Each rotor arm of a heavy-lift drone starts as a 40 mm tube held between two decks. This part grips the tube and passes its bending moment to the decks. 320 a year.

Datum: tube axis along x, origin midway along the part.
- Decks 2 mm thick lie against the part, with their inner faces at z = ±25. Both have holes for 6 mm pins at x = ±57.5, y = 16, and for M5 screws at x = ±57.5, y = 25. The upper deck also takes M5 screws at y = -25.
- At x = ±57.5, y = -25 the lower deck has 11 mm holes, which clear a bolt's head and let a key reach in from below.
- An M5 screw from below, at x = -57.5, y = 0, enters the tube to set its angle.
- Proof load: 370 N upward on the arm, 1,017 mm from the origin.
- The tube must come out for service.
- Room: 135 mm along x and 70 mm along y.

The proof moment is 370 N x 1.017 m = 376 N m. Two 12 mm cheeks, 115 mm apart, hold the tube against it with about 3.3 kN each. A solid block would only add weight between them, so the bay is milled out to a web 2.5 mm thick on one side. The web ties top to bottom: 376 N m over 52 mm is 7.2 kN, and over 103 x 2.5 mm that is 28 MPa of shear. The decks are fastened only at the cheeks, so the web also bends: 3.3 kN x 40.5 mm is 134 N m where its fillets begin, and over a section modulus of 2.5 x 50² / 6 = 1,042 mm³ that is 128 MPa, under half the 276 MPa at which 6061-T6 yields.

Two pins a deck carry the 7.2 kN into it, 3.6 kN each. Their holes are 6.5 mm deep, which leaves 2.5 mm of metal over the tube's bore.

The bore is 40.2 mm for drawn tube, with lead-ins. On the side away from the web each cheek has a 2 mm slit, and an M5 bolt from below closes it. 6061-T6 flat bar is sawn to length, and both bores are cut while the block is still solid and stiff.

The part in FreeCAD (millimetres):

```python
"""Root block. Two slit cheeks that pinch the stub, and a web that makes one beam of the two decks; the origin is its middle."""

import FreeCAD as App
import Part
from FreeCAD import Vector

CLEAR = {3: 3.4, 4: 4.5, 5: 5.5, 6: 6.6}  # ISO 273 medium
EDGE = 0.5
DECK_GAP = 50
CLAMP_S, CLAMP_T, CLAMP_BOLT_Y, CLAMP_PLAY, CLAMP_THREAD = (125, 240), 12, 25, 0.2, 10  # the cheeks of a root block
ROOT_W = 62
ROOT_WEB = 2.5
ROOT_FILLET = 11
ROOT_PIN_D = 6
ROOT_PIN_Y = 16
ROOT_PIN_DEEP = 6.5
ROOT_S, ROOT_L = sum(CLAMP_S) / 2, CLAMP_S[1] - CLAMP_S[0] + CLAMP_T
TUBE_D = 40
PINCH_SLIT = 2

ROOT_CHEEKS, ROOT_BAY, ROOT_BORE = [s - ROOT_S for s in CLAMP_S], ROOT_L - 2 * CLAMP_T, TUBE_D + CLAMP_PLAY

end, bore, top = ROOT_L / 2, ROOT_BORE / 2, DECK_GAP / 2
along = Vector(1, 0, 0)

block = Part.makeBox(ROOT_L, ROOT_W, DECK_GAP, Vector(-end, -ROOT_W / 2, -top))

# The bore and its end chamfers, turned so that their seams fall in the slit
for tool in (
    Part.makeCylinder(bore, ROOT_L, Vector(-end, 0, 0), along),
    Part.makeCone(bore + EDGE, bore, EDGE, Vector(-end, 0, 0), along),
    Part.makeCone(bore, bore + EDGE, EDGE, Vector(end - EDGE, 0, 0), along),
):
    block = block.cut(tool.rotated(Vector(0, 0, 0), along, 90))

block = block.cut(Part.makeBox(ROOT_L, ROOT_W, PINCH_SLIT, Vector(-end, -ROOT_W, -PINCH_SLIT / 2)))

bay = Part.makeBox(ROOT_BAY, 2 * ROOT_W, DECK_GAP, Vector(-ROOT_BAY / 2, -1.5 * ROOT_W - ROOT_WEB, -top))
bay = bay.makeFillet(ROOT_FILLET, [e for e in bay.Edges if abs(e.Length - DECK_GAP) < 1e-6])
block = block.cut(bay)

holes = []
for x in ROOT_CHEEKS:
    for side in (1, -1):
        inward = Vector(0, 0, -side)
        holes.append(Part.makeCylinder(5 / 2, CLAMP_THREAD, Vector(x, CLAMP_BOLT_Y, side * top), inward))
        holes.append(Part.makeCylinder(ROOT_PIN_D / 2, ROOT_PIN_DEEP, Vector(x, ROOT_PIN_Y, side * top), inward))
    holes.append(Part.makeCylinder(5 / 2, top, Vector(x, -CLAMP_BOLT_Y, 0)))
    holes.append(Part.makeCylinder(CLEAR[5] / 2, top, Vector(x, -CLAMP_BOLT_Y, -top)))
holes.append(Part.makeCylinder(5 / 2, top, Vector(ROOT_CHEEKS[0], 0, -top)))
for hole in holes:
    block = block.cut(hole)

result = block
Part.show(result)
```
